- Carries one side of a moving bridge on its linear guide and ties it to the drive belt.
- Datum: rail centreline x = 0 (outward positive), middle of the part y = 0, tops of the guide blocks z = 0.
- Two guide blocks, 27 x 45.4 mm, centred at y = ±24.5, each with four M3 threads 3.5 mm deep on a 20 mm square.
- Bridge upright: 6 mm plate, inner face at x = 16. It must return to the same place after removal.
- Belt, 6 mm wide, along y at x = -26, teeth up, its back at z = 23.8. Its clamp has two 3.4 mm holes at x = -33, y = ±3.5.
- End buffers, 16 mm in diameter, at x = -26, tops at z = 9, faces 320 mm apart; travel is 300 mm.
- For transport, an M3 screw along y arrives from the rear at x = 0, z = 12.
- Loads: belt 63 N, weight 40 N.
- 120 a year.

The part joins three directions: blocks below, upright outside, belt inside. One piece of 6061, milled from bar and anodised, keeps these faces true to each other.

- The body is 94 mm long, almost the full length over both blocks, and 31 mm wide. It is 23.8 mm high, so the belt's back lies on its top.
- A tab reaches in to x = -38 under belt and clamp. It is 20 mm long, which with buffers 320 mm apart gives the 300 mm of travel.
- The belt pulls 26 mm off the rail: 63 x 26 / 49 = 33 N at each block, a light load.
- Eight screws sit in 6 mm counterbores that leave 7 mm of metal, so M3 x 10 screws enter the blocks by 3 mm of their 3.5.
- The outer face takes three M4 screws. Two 5 mm dowels, 49 mm apart, bring the upright back to its place.
- An M3 thread in the rear end takes the transport screw.

CAD program (CadQuery, mm):

```python
"""Saddle. Rides on two blocks, carries an upright at +x and the belt's clamp at -x; about the rail's middle"""

import cadquery as cq

FOOT_H, CHASSIS_T = 16, 8
BED_Z = FOOT_H + CHASSIS_T
BLOCK_H = 13
BLOCK_HOLES = 20
PULLEY_R = 6.1
BELT_T = 0.6
BELT_R = PULLEY_R + BELT_T
CLAMP_HOLES = [(-3.5, -7), (3.5, -7)]
Y_RAIL_X = 200
Y_BELT_X = 174
SHAFT_Z = 67.5
SADDLE_Z = BED_Z + BLOCK_H
SADDLE_L = 94
TAB_L = 20
SADDLE_H, SADDLE_GRIP = SHAFT_Z - BELT_R - SADDLE_Z, 7
BLOCKS_Y = (-24.5, 24.5)
SADDLE_HOLES = [(u * BLOCK_HOLES / 2, y + v * BLOCK_HOLES / 2) for y in BLOCKS_Y for u in (-1, 1) for v in (-1, 1)]
SADDLE_BOLTS, SADDLE_DOWELS = [(-24.5, 17), (0, 6), (24.5, 17)], [(-24.5, 6), (24.5, 6)]
TRANSIT_Z = 12
SPAN = 432
HALF = SPAN / 2
PITCH = {2.5: 0.45, 3: 0.5, 4: 0.7, 5: 0.8, 6: 1, 10: 1.5}
CLEARANCE = {2.5: 2.9, 3: 3.4, 4: 4.5, 5: 5.5}
LEAD_IN, DOWEL_D = 0.4, 5


def tapped(body, face, spots, d, depth):
    """A blind thread, drilled four pitches deeper."""
    drill = round(d - PITCH[d], 2)
    return body.copyWorkplane(face).pushPoints(spots).cboreHole(drill, d, depth, depth + 4 * PITCH[d])


def seat(body, face, spots, d, depth):
    """A bore with a lead-in."""
    return body.copyWorkplane(face).pushPoints(spots).cskHole(d, d + 2 * LEAD_IN, 90, depth)


out, back, tab = HALF - Y_RAIL_X, -15, Y_BELT_X - Y_RAIL_X - 12

top = cq.Workplane("XY", origin=(0, 0, SADDLE_H))
front = cq.Workplane("YZ", origin=(out, 0, 0))
side = cq.Workplane("ZX", origin=(0, SADDLE_L / 2, 0))

clamp_tab = (
    cq.Workplane("XY", origin=(tab, 0, 0))
    .box(out - tab, TAB_L, SADDLE_H, centered=(False, True, False))
    .edges("|Z and <X")
    .fillet(2)
)
saddle = (
    cq.Workplane("XY", origin=(back, 0, 0))
    .box(out - back, SADDLE_L, SADDLE_H, centered=(False, True, False))
    .edges("|Z and <X")
    .fillet(2)
    .union(clamp_tab)
    .edges("|Z")
    .edges(cq.selectors.BoxSelector((back - 1, -TAB_L / 2 - 1, 0), (back + 1, TAB_L / 2 + 1, SADDLE_H)))
    .fillet(4.5)
)

saddle = saddle.copyWorkplane(top).pushPoints(SADDLE_HOLES).cboreHole(CLEARANCE[3], 6, SADDLE_H - SADDLE_GRIP)
saddle = tapped(saddle, top, [(Y_BELT_X - Y_RAIL_X + v, u) for u, v in CLAMP_HOLES], 3, 8)
saddle = tapped(saddle, front, SADDLE_BOLTS, 4, 11)
saddle = seat(saddle, front, SADDLE_DOWELS, DOWEL_D, 8)
saddle = tapped(saddle, side, [(TRANSIT_Z, 0)], 3, 9)

result = saddle
```
